A servo motor drives a robot-joint reducer through this shaft, which sits on the motor's shaft and has no other bearing. Heights are from its motor end. The motor's shaft is 22 mm with a 6 mm key and reaches 45 mm in. A 40 mm lip seal runs somewhere between 15 and 30 mm and keeps the gearbox grease from the motor. From 33 to 107 mm the shaft passes a 42 mm bore, within which two orbiting discs leave 29 mm free from 56 to 85 mm. At 109 to 116 mm it drives three 60-tooth gears of module 1.25, profile shift −0.3, at a quarter of its speed, 46.875 mm from its axis. It turns at 2,415 rpm with 7.9 N·m, and 39 N·m in an emergency stop. 3,000 a year.

A quarter of the speed asks for 15 teeth, cut in one piece with the shaft. A shift of +0.3 avoids undercut and matches the gears. The pinion is 12 mm wide, 5 mm more than the gears, all on the motor side, so that it may stand a little high.

Behind it a 16 mm neck lets the hob run out. It is also the thinnest section, with 49 MPa in shear at 39 N·m. The shaft is 26 mm where the discs orbit, then 35 mm.

The motor bore is 22 mm with a keyway along it. At its floor a 29 mm wide chip room, 6 mm long, gives the broach and the grinding wheel their run-out. The bore is blind, so grease cannot follow it to the motor. Two M6 set screws sit 8 mm from the end, on the dry side of the seal.

It is turned from 16MnCr5 bar, hobbed and case-hardened except at the screw threads. The 40 mm seal track is ground, with a cone beyond it to lead the lip on.

The part in build123d (millimetres):

```python
"""Input shaft. The pinion on its long shaft, bored and keyed for the motor."""

import math
from build123d import *

OVERALL_L = 125.5  # motor end of the input shaft to the output face
EDGE = 0.5  # chamfer of edges
LEAD = 1  # lead-in of seats
DRILL_POINT = 140
MODULE = 1.25
PRESSURE_ANGLE = 20
PINION_TEETH = 15
SHIFT = 0.3  # the pinion's profile shift; the gears have as much the other way
BACKLASH = 0.04  # taken off each wheel's teeth
PINION_TIP_D = MODULE * (PINION_TEETH + 2 + 2 * SHIFT)
GEAR_DROP = 9.5
SET_SCREW_D = 6
INPUT_L = OVERALL_L - GEAR_DROP
PINION_W, PINION_EDGE = 12, 0.8
INPUT_NECK_D, INPUT_NECK_Z = 16, 90  # the hob runs out over it
STEM_D, STEM_Z = 26, 82
SLEEVE_D, SLEEVE_Z = 35, 50
COUPLING_D, COUPLING_Z = 40, 30  # h9
TRACK_LEAD = 6
MOTOR_BORE, MOTOR_DEPTH, MOTOR_DRILL = 22, 45, 18  # H7, for a 22 mm servo motor shaft, whose end stops on the floor
CHIP_ROOM_D, CHIP_ROOM_W, CHIP_ROOM_R = 29, 6, 1  # the broach and the grinding wheel run out into it
KEY_W, KEY_TO, KEY_R = 6, 13.8, 0.5  # DIN 6885 keyway
KEY_L = MOTOR_DEPTH - CHIP_ROOM_W
SET_SCREW_Z = 8  # on the dry side of the seal's track
SET_SCREW_SPOTS = [(0, KEY_TO - 0.3), (90, MOTOR_BORE / 2)]  # direction, and radius of the tip: on the motor's key and on its shaft
INPUT_CENTRE = (8, 4, 8)  # 60 degree centre hole: mouth, pilot, depth; blind, so that no grease reaches the motor


def polar(r, degrees):
    return r * math.cos(math.radians(degrees)), r * math.sin(math.radians(degrees))


def point_depth(d, angle=DRILL_POINT):
    return d / 2 / math.tan(math.radians(angle / 2))


def chamfered(corners):
    """The points (diameter, height) of a turned outline, from corners that may have a chamfer as their third number."""
    points = []
    for k, (d, z, *edge) in enumerate(corners):
        for other in (corners[k - 1], corners[(k + 1) % len(corners)]) if edge else ():
            share = edge[0] / math.hypot((other[0] - d) / 2, other[1] - z)
            points.append((d + (other[0] - d) * share, z + (other[1] - z) * share))
        if not edge:
            points.append((d, z))
    return points


def half_section(corners):
    """The sketch that a turned outline is revolved from."""
    with BuildSketch(Plane.XZ) as section:
        Polygon(*[(d / 2, z) for d, z in chamfered(corners)], align=None)
    return section.sketch


def centre_hole(mouth, pilot, depth, z, way):
    """Outline of a 60 degree centre hole from the axis to its mouth at z; it opens up (way 1) or down (-1)."""
    return [(0, z - way * (depth + point_depth(pilot))), (pilot, z - way * depth), (pilot, z - way * point_depth(mouth - pilot, 60)), (mouth, z)]


def flank_angle(teeth, shift, thinning, r):
    """Half the angle that an involute tooth takes at radius r."""
    alpha, pitch_r = math.radians(PRESSURE_ANGLE), MODULE * teeth / 2
    roll = math.acos(min(pitch_r * math.cos(alpha) / r, 1))
    thickness = MODULE * (math.pi / 2 + 2 * shift * math.tan(alpha)) - thinning
    return math.degrees(thickness / 2 / pitch_r + math.tan(alpha) - alpha - math.tan(roll) + roll)


def toothed(teeth, shift, thinning, tip_d):
    """The outline of an involute wheel with a tooth on +x."""
    foot, tip, pitch = MODULE * (teeth - 2.5 + 2 * shift) / 2, tip_d / 2, 360 / teeth
    flank = [(r, flank_angle(teeth, shift, thinning, r)) for r in (foot + (tip - foot) * k / 4 for k in range(5))]
    with BuildSketch() as wheel:
        with BuildLine():
            for middle in (k * pitch for k in range(teeth)):
                rising, falling = ([polar(r, middle + side * a) for r, a in flank] for side in (-1, 1))
                ThreePointArc(*rising[:3])
                ThreePointArc(*rising[2:])
                ThreePointArc(rising[-1], polar(tip, middle), falling[-1])
                ThreePointArc(*falling[2:])
                ThreePointArc(*falling[:3])
                ThreePointArc(falling[0], polar(foot, middle + pitch / 2), polar(foot, middle + pitch - flank[0][1]))
        make_face()
    return wheel.sketch


def keyway():
    with BuildSketch() as slot:
        RectangleRounded(KEY_TO, KEY_W, KEY_R, align=(Align.MIN, Align.CENTER))
    return slot.sketch


outside = [(COUPLING_D, 0, LEAD), (COUPLING_D, COUPLING_Z), (SLEEVE_D, COUPLING_Z + TRACK_LEAD), (SLEEVE_D, SLEEVE_Z),
           (STEM_D, SLEEVE_Z + (SLEEVE_D - STEM_D) / 2), (STEM_D, STEM_Z), (INPUT_NECK_D, INPUT_NECK_Z), (INPUT_NECK_D, INPUT_L - PINION_W),
           (PINION_TIP_D, INPUT_L - PINION_W), (PINION_TIP_D, INPUT_L, PINION_EDGE)]
bore = [*centre_hole(*INPUT_CENTRE, INPUT_L, 1)[::-1], (0, MOTOR_DEPTH + point_depth(MOTOR_DRILL)), (MOTOR_DRILL, MOTOR_DEPTH),
        (CHIP_ROOM_D, MOTOR_DEPTH), (CHIP_ROOM_D, KEY_L), (MOTOR_BORE, KEY_L), (MOTOR_BORE, 0, LEAD)]
with BuildPart() as shaft:
    revolve(half_section(outside + bore), axis=Axis.Z)
    fillet([e for e in shaft.edges().filter_by(GeomType.CIRCLE) if abs(e.radius - CHIP_ROOM_D / 2) < 0.01], CHIP_ROOM_R)
    with BuildSketch(Plane.XY.offset(INPUT_L - PINION_W)):
        Circle(PINION_TIP_D)
        add(toothed(PINION_TEETH, SHIFT, BACKLASH, PINION_TIP_D + EDGE), mode=Mode.SUBTRACT)
    extrude(amount=PINION_W, mode=Mode.SUBTRACT)
    extrude(keyway(), amount=KEY_L + CHIP_ROOM_W / 2, mode=Mode.SUBTRACT)
    with Locations(*[Rot(0, 0, a) * Pos(COUPLING_D / 2, 0, SET_SCREW_Z) * Rot(0, 90, 0) for a, _ in SET_SCREW_SPOTS]):
        Hole(SET_SCREW_D / 2, COUPLING_D / 3)

result = shaft.part
```
